This panel closes a kiosk body 470 mm wide and 1,300 high and carries its controls. Datum: floor, mid-width; x/z in mm.

| Unit | Centre | Size | Fixing pitch |
|---|---|---|---|
| Screen | −70/1060 | 217×136 | 170×217 |
| Camera window | −109/1213 | Ø69 | 0×88 |
| Sensor window | −35/1195 | 42×51 | 0×72 |
| Speaker | 78/1211 | Ø60 | 53×53 |
| Scanner | 140/1082 | 60×66 | 84×0 |
| Card mouth | 140/1017 | 66×17 | 104×0 |
| Coins | 140/880 | 62×110 | 82×90 |
| Notes | 30/848 | 114×50 | 108×76 |
| Tray | −130/865 | 120×78 | 90×132, 7 lower |

- Buttons M19: 127/1211, −87/957. Microphone Ø4: 157/1211. Gland M12: −190/1279.
- Body flanges, 60 behind the face, have M4 slots at ±220/95, 420, 740, 1090, 1250 and ±75/25, 1283.
- Hood screws M4: ±223/650, 824, 932, 1105, 1150, 1288; ±75/1288.
- Drain hose Ø16 leaves downward at x = −130, 42.5 behind the face.
- Welded cross-members take a 300 N push.
- Outdoors; 150 yearly.

The panel is a pan that is screwed to the body from inside, so these screws are out of reach from the lane. It is 1.5 mm galvanised DX51D, laser-cut, bent and powder coated.

The walls are 60 mm deep, to meet the body's flanges, and turn inward by 28.5 mm on all four sides. These returns hold 14 self-clinching nuts. The top and bottom returns are only 290 mm long, which leaves the punch room for the long side bends. The panel starts 8 mm above the floor.

The openings for screen, scanner, card mouth, coins and notes are 1 mm larger all round, with 1.5 mm corners. The two windows are bonded from outside, so their openings are 4 mm smaller all round and leave a ledge.

Twenty-eight 4 mm holes take self-clinching studs for the units, and one more takes an earth stud. Another 14 nuts hold the hood. The speaker's opening is a plain 60 mm hole, and the bottom wall has a 16 mm hole for the hose.

CAD program (FreeCAD, mm):

```python
"""Front panel."""

import math

import FreeCAD as App
import Part
from FreeCAD import Vector

T = 1.5
BEND = 2 * T  # from an outer face to the start of its bend
CORNER_GAP, RELIEF = 0.2, 2
WIDTH = 470
HEIGHT = 1300
HALF = WIDTH / 2
FRONT, FRONT_LIFT = 60, 8  # the front pan's depth and its height above the floor
LIP_X = 205
FLANGE_X = LIP_X + T
RETURN, END_SCREW_X, END_SCREW = HALF - FLANGE_X, (-75, 75), 17  # the front is flanged and screwed on all four sides
END_RETURN_L = 290  # top and bottom; it leaves the punch room for the long bends
SIDE_SCREWS = [(x, z) for x in (-220, 220) for z in (95, 420, 740, 1090, 1250)]
FRONT_SCREWS = SIDE_SCREWS + [(x, z) for z in (FRONT_LIFT + END_SCREW, HEIGHT - END_SCREW) for x in END_SCREW_X]
CLINCH_HOLE = 5.4
STUD_HOLE = 4
RIM = 20  # depth to which channel() draws the bent edges; the full walls are added later
STRIP_SCREWS = [(x, z) for x in (-223, 223) for z in (650, 824, 932, 1105, 1150)]
LAP_SCREWS = [(x, 1288) for x in (-223, -75, 75, 223)]  # the hood's top row
HOOD_SCREWS = sorted(STRIP_SCREWS + LAP_SCREWS)
LIGHT_GLAND = (-190, 1279)
PLAY = 1
SCREEN_AT, SCREEN = (-70, 1060), (217, 136)
CAMERA_AT, CAMERA_D = (-109, 1213), 69
SENSOR_AT, SENSOR = (-35, 1195), (42, 51)
SPEAKER_AT = (78, 1211)
GRILLE_D = 60
HELP_AT = (127, 1211)
CANCEL_AT = (-87, 957)
BUTTON_HOLE = 19.4
MIC_AT, MIC_HOLE = (157, 1211), 4
COLUMN = 140  # scanner, card slot and coin inlet stand in line
SCANNER_AT, SCANNER = (COLUMN, 1082), (60, 66)
READER_AT, READER = (COLUMN, 1017), (66, 17)
COIN_AT, COIN = (COLUMN, 880), (62, 110)
NOTE_AT, NOTE = (30, 848), (114, 50)
TRAY_AT, TRAY = (-130, 865), (120, 78)
LEDGE = 4  # steel behind each bonded window


def grid(across, along=0, at=(0, 0)):
    """The corners of a hole pattern; two holes if one pitch is 0."""
    return sorted({(at[0] + a * across / 2, at[1] + b * along / 2) for a in (-1, 1) for b in (-1, 1)})


def shifted(at, points):
    return [(at[0] + x, at[1] + y) for x, y in points]


SCREEN_STUDS, CAMERA_STUDS, SENSOR_STUDS, SPEAKER_STUDS = grid(170, 217), grid(0, 88), grid(0, 72), grid(53, 53)
SCANNER_STUDS, COIN_STUDS, NOTE_STUDS = grid(84), grid(82, 90), grid(108, 76)
READER_STUDS = grid(104)
TRAY_STUDS = grid(90, 132, (0, -7))
DRAIN_Y = 41
HOSE_D = 16
FRONT_STUDS = [*shifted(SCREEN_AT, SCREEN_STUDS), *shifted(CAMERA_AT, CAMERA_STUDS), *shifted(SENSOR_AT, SENSOR_STUDS),
               *shifted(SPEAKER_AT, SPEAKER_STUDS), *shifted(SCANNER_AT, SCANNER_STUDS), *shifted(READER_AT, READER_STUDS),
               *shifted(COIN_AT, COIN_STUDS), *shifted(NOTE_AT, NOTE_STUDS), *shifted(TRAY_AT, TRAY_STUDS)]
FRONT_EARTH = (COLUMN, 700)

middle, height = (HEIGHT + FRONT_LIFT) / 2, HEIGHT - FRONT_LIFT

# profiles are drawn in XY; for the top and bottom edges their x turns to Z
UPRIGHT = App.Placement(Vector(0, 0, middle), App.Rotation())
LEVEL = App.Placement(Vector(0, 0, middle), App.Rotation(Vector(0, 1, 0), -90))


def sheet(placement, corners, along):
    """A profile of corners (x, y, radius), extruded to the given length and centred on the panel."""
    points = [placement.multVec(Vector(x, y, -along / 2)) for x, y, _ in corners]
    count = len(points)
    bends = []
    for i, corner in enumerate(points):
        radius = corners[i][2]
        before = (points[i - 1] - corner).normalize() * radius
        after = (points[(i + 1) % count] - corner).normalize() * radius
        bends.append((corner + before, corner + (before + after) * (1 - math.sqrt(0.5)), corner + after))
    edges = []
    for i, (start, mid, end) in enumerate(bends):
        if corners[i][2] > 0:
            edges.append(Part.Arc(start, mid, end).toShape())
        edges.append(Part.LineSegment(end, bends[(i + 1) % count][0]).toShape())
    return Part.Face(Part.Wire(edges)).extrude(placement.Rotation.multVec(Vector(0, 0, along)))


def channel(placement, across, along):
    """The panel's face with two opposite edges bent back."""
    outer, inner = across / 2, across / 2 - T
    return sheet(placement, [
        (-outer, RIM, 0), (-outer, 0, BEND), (outer, 0, BEND), (outer, RIM, 0),
        (inner, RIM, 0), (inner, T, BEND - T), (-inner, T, BEND - T), (-inner, RIM, 0),
    ], along)


def flange(placement, across, along):
    """A wall with its return flange."""
    outer, inner = across / 2, across / 2 - T
    return sheet(placement, [
        (outer, BEND, 0), (outer, FRONT, BEND), (outer - RETURN, FRONT, 0),
        (outer - RETURN, FRONT - T, 0), (inner, FRONT - T, BEND - T), (inner, BEND, 0),
    ], along)


def holes(d, at, y=0):
    """Round holes through the wall that lies on a plane."""
    return [Part.makeCylinder(d / 2, BEND, Vector(x, y, z), Vector(0, 1, 0)) for x, z in at]


def window(at, w, h, radius):
    """A rectangular opening with rounded corners."""
    box = Part.makeBox(w, BEND, h, Vector(at[0] - w / 2, 0, at[1] - h / 2))
    corners = [e for e in box.Edges if abs(e.Vertexes[0].Y - e.Vertexes[1].Y) > BEND / 2]
    return box.makeFillet(radius, corners)


def openings():
    """The microphone's hole, and the openings for screen, scanner, card mouth, coins, notes and tray."""
    bezels = [(SCREEN_AT, SCREEN), (SCANNER_AT, SCANNER), (READER_AT, READER), (COIN_AT, COIN), (NOTE_AT, NOTE)]
    windows = [(at, w + 2 * PLAY, h + 2 * PLAY, 1.5) for at, (w, h) in bezels]
    return holes(MIC_HOLE, [MIC_AT]) + [window(*opening) for opening in [*windows, (TRAY_AT, *TRAY, 6)]]


def sensor_slot():
    """The upright slot in front of the sensor."""
    x, z = SENSOR_AT
    r = SENSOR[0] / 2 - LEDGE
    top, bottom = z + (SENSOR[1] - SENSOR[0]) / 2, z - (SENSOR[1] - SENSOR[0]) / 2
    a, b = Vector(x + r, 0, top), Vector(x - r, 0, top)
    c, d = Vector(x - r, 0, bottom), Vector(x + r, 0, bottom)
    outline = Part.Wire([
        Part.Arc(a, Vector(x, 0, top + r), b).toShape(),
        Part.LineSegment(b, c).toShape(),
        Part.Arc(c, Vector(x, 0, bottom - r), d).toShape(),
        Part.LineSegment(d, a).toShape(),
    ])
    return Part.Face(outline).extrude(Vector(0, BEND, 0))


side_l = height - 2 * (T + CORNER_GAP)
end_l = WIDTH - 2 * (T + CORNER_GAP)
end_walls = [Part.makeBox(end_l, FRONT - BEND, T, Vector(-end_l / 2, BEND, z)) for z in (FRONT_LIFT, HEIGHT - T)]
relief_l = END_RETURN_L + 2 * RELIEF
end_relief = Part.makeBox(relief_l, 2 * (BEND + T), HEIGHT,
                          Vector(-relief_l / 2, FRONT - BEND - T, middle - HEIGHT / 2))

front = channel(UPRIGHT, WIDTH, height - 2 * BEND)
front = front.fuse([channel(LEVEL, height, WIDTH - 2 * BEND), *end_walls]).removeSplitter()
front = front.cut(end_relief)

# return flanges
side_flange = flange(UPRIGHT, WIDTH, side_l)
end_flange = flange(LEVEL, height, END_RETURN_L)
front = front.fuse([
    side_flange,
    side_flange.mirror(Vector(0, 0, 0), Vector(1, 0, 0)),
    end_flange,
    end_flange.mirror(Vector(0, 0, middle), Vector(0, 0, 1)),
]).removeSplitter()

cuts = [*openings(), sensor_slot()]
for d, at in ((CAMERA_D - 2 * LEDGE, [CAMERA_AT]), (GRILLE_D, [SPEAKER_AT]), (BUTTON_HOLE, [HELP_AT, CANCEL_AT]),
              (STUD_HOLE, [*FRONT_STUDS, FRONT_EARTH]), (CLINCH_HOLE, HOOD_SCREWS), (12.5, [LIGHT_GLAND])):
    cuts += holes(d, at)
cuts += holes(CLINCH_HOLE, FRONT_SCREWS, FRONT - BEND)
cuts.append(Part.makeCylinder(HOSE_D / 2, BEND, Vector(TRAY_AT[0], T + DRAIN_Y, FRONT_LIFT)))
front = front.cut(cuts).removeSplitter()

result = front
Part.show(result)
```
